Please design the lid of a small cable room on a robot's turret. The room is kept at about 0.2 bar of air, and the lid must hold that in.

All positions are from the axis of the cable duct, on the casting's machined face, x rearward and y down. The opening is 54 mm high with round ends, from x = -30 to 65. M6 threads 15 mm deep lie at (-33, 24), (68, 24), (68, -24) and (-39, -8). A 2 mm gasket goes between.

The lid carries the steel duct, 50 mm outside, which stands out and bends round to a mouth 210 mm away. That mouth must stay within 2.5 mm of its place. A 12 mm thick rubber cable seal sits in the lid at the duct's foot. A cable gland, M32 x 1.5 with 7 mm of thread, sits at (50, 0). The arm's hub turns about the duct's mouth, which lies at (-60, -201), and its rim passes 60 mm from the duct's axis. Yearly need: 300.

The lid is also the duct's foot, so its thickness follows from what sits in the bore: 12 mm for the rubber seal and 8 mm of joint for the duct. That makes 20 mm, which also gives the gland more thread than its 7 mm.

Mild steel lets the duct be silver brazed in, so the joint is rigid and airtight. The 50.2 mm bore leaves 0.1 mm all round for the braze. A jig holds the duct's mouth in its place meanwhile.

The outline is laser cut from plate as a belt round the opening and the four screws. It keeps a 6.5 mm sealing rim round the opening and stays clear of the turning hub. Bore, thread and screw holes are cut on the mill. Between bore and gland thread 50 - 25.1 - 16 = 8.9 mm of metal remains. Paint follows after brazing.

The part in FreeCAD (millimetres):

```python
"""Junction lid. z = 0 is its face on the gasket, and z runs away from the casting."""

import math
import FreeCAD as App
import Part
from FreeCAD import Vector


def along(reach, angle):
    return reach * math.cos(math.radians(angle)), reach * math.sin(math.radians(angle))


CLEAR = {3: 3.4, 4: 4.5, 5: 5.5, 6: 6.6, 8: 9, 10: 11, 12: 13.5, 16: 17.5}  # ISO 273
LEAD_IN = 0.6


def grown(circles, by):
    return [(x, y, r + by) for x, y, r in circles]


def belt(circles):
    """The face inside a belt laid round circles (x, y, r)."""
    outermost = [max(circles, key=lambda c: c[0] * u + c[1] * v + c[2]) for u, v in (along(1, k + 0.5) for k in range(360))]
    touched = [c for c, before in zip(outermost, outermost[-1:] + outermost) if c != before]
    pairs = list(zip(touched, touched[1:] + touched[:1]))
    normals = [math.degrees(math.atan2(b[1] - a[1], b[0] - a[0]) - math.acos((a[2] - b[2]) / math.dist(a[:2], b[:2]))) for a, b in pairs]

    def rim(c, angle):
        u, v = along(c[2], angle)
        return Vector(c[0] + u, c[1] + v, 0)

    edges = []
    for (a, b), arrive, leave in zip(pairs, normals[-1:] + normals, normals):
        middle = arrive + (leave - arrive) % 360 / 2
        edges.append(Part.Arc(rim(a, arrive), rim(a, middle), rim(a, leave)).toShape())
        edges.append(Part.LineSegment(rim(a, leave), rim(b, leave)).toShape())
    return Part.Face(Part.Wire(edges))


HARNESS_DUCT_D = 50
CONDUIT_AT = (50, 0)
JUNCTION_LID_T = 20
JUNCTION_ROOM, JUNCTION_SPOTS = [(-3, 0, 27), (38, 0, 27)], [(-33, 24), (68, 24), (68, -24), (-39, -8)]
JUNCTION_LID = grown(JUNCTION_ROOM, 6.5) + [(x, y, 8) for x, y in JUNCTION_SPOTS]

lid = belt(JUNCTION_LID).extrude(Vector(0, 0, JUNCTION_LID_T))

# Bore for the harness duct, with its lead-in at the gasket face
bore_r = (HARNESS_DUCT_D + 0.2) / 2
lid = lid.cut(Part.makeCylinder(bore_r, JUNCTION_LID_T + 0.5))
lid = lid.cut(Part.makeCone(bore_r + LEAD_IN, bore_r, LEAD_IN))

# Conduit thread, M32, right through
lid = lid.cut(Part.makeCylinder(32 / 2, JUNCTION_LID_T + 3, Vector(*CONDUIT_AT, -3)))

# Screw holes
for x, y in JUNCTION_SPOTS:
    lid = lid.cut(Part.makeCylinder(CLEAR[6] / 2, JUNCTION_LID_T + 0.5, Vector(x, y, 0)))

result = lid
Part.show(result)
```
